We need ten chassis floors a year, each with nose and tail, for a roof washing robot, used in spray between side plates 330 mm apart. From the glass under the front axle's middle (x across, y rearward, z up), the side plates' M6 screws lie at y/z −66/98, 120/98, 290/98, −74/190, 462/130 and 462/280; two 3 mm walls stand on it at x ±80.5, z 83, with 30 mm feet at y −40, 180 and 400; M6 screws hold a central lifting post (1300 N) at y −28.5 and 21.5, and a spring at x/y −36/−36, all through a 6 mm doubler welded onto the floor between the walls, on which a 1500 N actuator pulls too. Its tail at y 480 takes, at x/z, an M16 tether bolt at 0/125 (4000 N, shared with the walls), fittings of 22, 16, 20 and 21 mm at −122/172, −30/182, 30/182 and 130/238, M5 screws at ±66/212, M6 mounts at ±128/308, y 433, and lets a 200 mm wide battery out above z 222.

Floor, nose and tail can be one folded sheet, which saves two welded corners and needs no tooling for ten a year. I take 3 mm 5052-H32: it bends at a 4 mm radius and welds well to the standing walls.

Flanges 32 mm wide run along the floor, nose and tail inside the side plates. They hold self-clinching M6 nuts, so the side screws go in from outside. Slots 0.2 mm larger than the walls' feet locate the walls for welding.

The tail rises to z 308, with an opening 212 mm wide above z 222 for the battery. Beside it two ears fold forward by 60 mm and carry the mounts. The tether's hole is a plain 17.5 mm. Thin sheet should not take 4000 N alone, so that pull must go on into the walls.

Spray will get in, so six 10 mm drains lie near the front and rear of the floor.

CAD program (build123d, mm):

```python
"""Tub pan."""

import math
from build123d import *

def sin(degrees):
    return math.sin(math.radians(degrees))


def cos(degrees):
    return math.cos(math.radians(degrees))


SIDES = (1, -1)  # left, right
SKIN = 2
PLATE, PLATE_R = 3, 4  # chassis: thickness, inner bend radius
CLEAR = {3: 3.4, 4: 4.5, 5: 5.5, 6: 6.6, 8: 9, 10: 11, 16: 17.5}  # clearance holes
CLINCH = {4: (5.4, 7.9, 2, 0.9), 5: (6.4, 8.7, 2, 0.9), 6: (8.7, 11, 4, 0.9), 10: (14, 17.4, 7.5, 2.2)}  # self-clinching nuts: hole, body, height, shank
PANEL_HOLE = 22.3  # for the 22 mm fitting, to IEC 60947-5-1
CUT_PLAY = 0.2  # of a tab, pilot or shaft in a laser-cut opening
TONGUE_SCREW = (66, 212)
POST_Y = -3.5
PIVOT_Y = -84
TUB_X, TUB_FRONT, TUB_REAR, TUB_NOSE_Z = 165, -92, 480, 210  # its front stays behind the bristles of the robot's brushes, which lift in front of it
FLOOR_Z, FLANGE, FLANGE_HOLE = 83, 32, 18
INNER_X = 79
INNER_TOP = 222
WALL_TAB, WALL_TAB_Y = 30, (-40, 180, 400)  # their tabs stand in slots in the floor
DRAIN = 10
BRIDGE_Z = 308
DOOR_X, EAR_W, EAR_L = 106, 52, 60  # the battery slides out through the rear wall, between two ears that carry the control box
FOOT_SCREWS = 50
TETHER_AT, ISOLATOR_AT, FUSE_AT, CHARGE_AT, INLET_AT = (0, 125), (-122, 172), (-30, 182), (30, 182), (130, 238)  # x and z on the rear wall
TETHER_D = 16
HOLDER_D = 16
SPRING_ARM = 48
ACTUATOR_X = 36
MOUNT_X, MOUNT_Y = 128, (31, 433)
SOCKET_D = 20
X, Y, Z = Vector(1, 0, 0), Vector(0, 1, 0), Vector(0, 0, 1)
UP, DOWN = (Align.CENTER, Align.CENTER, Align.MIN), (Align.CENTER, Align.CENTER, Align.MAX)
CUT = Mode.SUBTRACT


def at(x, y, z, axis=Z, across=None):
    """A place whose z points along axis."""
    return Plane((x, y, z), x_dir=across, z_dir=axis).location


def sunk(places, depth):
    """The same places, further down their own z."""
    return [p * Pos(0, 0, -depth) for p in places]


def drill(places, d, depth, point=False):
    """Holes down the z of each place; a blind one ends in the drill's point."""
    with Locations(*places):
        Cylinder(d / 2, depth, align=DOWN, mode=CUT)
    if point:
        with Locations(*sunk(places, depth)):
            Cone(0, d / 2, 0.3 * d, align=DOWN, mode=CUT)


def folded(t, r, *outlines):
    """A bent sheet, t thick, from the outlines of its faces as they would meet in sharp corners. The first runs anticlockwise
    as seen from outside, with the metal behind it. Each further one shares an edge with an earlier one, and is bent from it at the inner radius r (one, or one a bend)."""
    def sides(face):
        return list(zip(face, face[1:] + face[:1]))

    def normal(face):
        return sum((a.cross(b) for a, b in sides(face)), Vector()).normalized()

    def set_back(face, origin, inward):
        kept = []
        for a, b in sides(face):
            u, v = (a - origin).dot(inward), (b - origin).dot(inward)
            kept += [a] * (u > -1e-6) + ([a + (b - a) * (u / (u - v))] if u * v < -1e-6 else [])
        return kept

    faces = [[Vector(p) for p in outline] for outline in outlines]
    flats, bends = [faces[0]], []
    for k, radius in enumerate(r if isinstance(r, tuple) else [r] * (len(faces) - 1), 1):
        j, a, b, c, d = next((j, a, b, c, d) for j in range(k) for a, b in sides(faces[j]) for c, d in sides(faces[k])
                             if all((p - a).cross((b - a).normalized()).length < 1e-4 for p in (c, d)) and ((c + d) / 2 - a).dot((c + d) / 2 - b) < 0)
        along = (b - a).normalized()
        if (d - c).dot(along) > 0:
            faces[k].reverse()
        old, new = normal(faces[j]), normal(faces[k])
        angle, convex = old.get_angle(new), along.cross(new).dot(old) < 0
        back = (radius + t * convex) * sin(angle / 2) / cos(angle / 2)
        start, end = a + old.cross(along) * back, a + along.cross(new) * back
        flats[j] = set_back(flats[j], start, old.cross(along))
        flats.append(set_back(faces[k], end, along.cross(new)))
        bends.append((j, k, start, end, along, old, angle if convex else -angle, start + old * (-radius - t if convex else radius)))
    solids = [Solid.extrude(Face(Wire.make_polygon(flat)), normal(flat) * -t) for flat in flats]
    for j, k, start, end, along, old, angle, centre in bends:
        spans = [[(p - o).dot(along) for p in flats[i] if (p - o).cross(along).length < 1e-4] for i, o in ((j, start), (k, end))]
        a, b = start + along * max(map(min, spans)), start + along * min(map(max, spans))
        solids.append(Solid.revolve(Face(Wire.make_polygon([a, b, b - old * t, a - old * t])), abs(angle), Axis(centre, along * math.copysign(1, angle))))
    return solids[0].fuse(*solids[1:]).clean()


def strips(x0, x1, *corners):
    """The faces of a section that runs from x0 to x1, through corners (y, z)."""
    return [[(x0, *a), (x1, *a), (x1, *b), (x0, *b)] for a, b in zip(corners, corners[1:])]


def tab_on(a, b, way, width, gap=0):
    """A flange on the edge from a to b, which stops gap short of both ends."""
    a, b = Vector(a), Vector(b)
    a, b = a + (b - a).normalized() * gap, b - (b - a).normalized() * gap
    return [a, b, b + way * width, a + way * width]


TONGUE_SCREWS = [at(s * TONGUE_SCREW[0], TUB_REAR + SKIN, TONGUE_SCREW[1], Y) for s in SIDES]
MOUNTS = [(s * MOUNT_X, y) for s in SIDES for y in MOUNT_Y]
OUTER_X = TUB_X + PLATE


def through_sides(*spots):
    """Screws through both side plates, at (y, z)."""
    return [at(s * OUTER_X, y, z, X * s) for s in SIDES for y, z in spots]


def on_rear_wall(x, z):
    return at(x, TUB_REAR, z, Y, X)


LOW_SCREW_Z = FLOOR_Z - PLATE + FLANGE_HOLE
PAN_SCREWS = through_sides((-66, LOW_SCREW_Z), (120, LOW_SCREW_Z), (290, LOW_SCREW_Z), (TUB_FRONT + FLANGE_HOLE, 190), (TUB_REAR - FLANGE_HOLE, 130), (TUB_REAR - FLANGE_HOLE, 280))
POST_SCREWS = [at(0, POST_Y + s * FOOT_SCREWS / 2, FLOOR_Z - PLATE, -Z) for s in SIDES]
STIRRUP_SEAT = at(-ACTUATOR_X, PIVOT_Y + SPRING_ARM, FLOOR_Z - PLATE, -Z)
MOUNT_PLACES = [at(x, y, BRIDGE_Z) for x, y in MOUNTS]

under = FLOOR_Z - PLATE
floor, front = (strips(-TUB_X, TUB_X, a, b)[0] for a, b in (((TUB_REAR, under), (TUB_FRONT, under)), ((TUB_FRONT, under), (TUB_FRONT, TUB_NOSE_Z))))
half = [(TUB_X, under), (TUB_X, BRIDGE_Z), (DOOR_X, BRIDGE_Z), (DOOR_X, INNER_TOP)]
rear = [(x, TUB_REAR, z) for x, z in half + [(-x, z) for x, z in half[::-1]]]
ears = [tab_on((s * DOOR_X, TUB_REAR, BRIDGE_Z), (s * (DOOR_X + EAR_W), TUB_REAR, BRIDGE_Z), -Y, EAR_L) for s in SIDES]
flanges = [flange for x in (TUB_X, -TUB_X) for flange in (
    tab_on((x, TUB_FRONT, under), (x, TUB_REAR, under), Z, FLANGE, gap=PLATE + PLATE_R),
    tab_on((x, TUB_FRONT, under + FLANGE + 3), (x, TUB_FRONT, TUB_NOSE_Z), Y, FLANGE),
    tab_on((x, TUB_REAR, under + FLANGE + 3), (x, TUB_REAR, BRIDGE_Z - 10), -Y, FLANGE))]
with BuildPart() as pan:
    add(folded(PLATE, PLATE_R, floor, front, rear, *ears, *flanges))
    with Locations(*[(s * (INNER_X + PLATE / 2), y, under) for s in SIDES for y in WALL_TAB_Y]):
        Box(PLATE + CUT_PLAY, WALL_TAB + CUT_PLAY, PLATE, align=UP, mode=CUT)
    drill(sunk(PAN_SCREWS, PLATE), CLINCH[6][0], PLATE)
    drill(sunk(TONGUE_SCREWS, SKIN), CLINCH[5][0], PLATE)
    drill(POST_SCREWS + MOUNT_PLACES[1::2] + [STIRRUP_SEAT], CLEAR[6], PLATE)
    drill([at(x, y, FLOOR_Z) for x in (-120, 0, 120) for y in (-70, 445)], DRAIN, PLATE)
    for spot, d in ((TETHER_AT, CLEAR[TETHER_D]), (ISOLATOR_AT, PANEL_HOLE), (FUSE_AT, HOLDER_D + 0.4), (CHARGE_AT, SOCKET_D + 0.4), (INLET_AT, 21.4)):
        drill([on_rear_wall(*spot)], d, PLATE)

result = pan.part
```
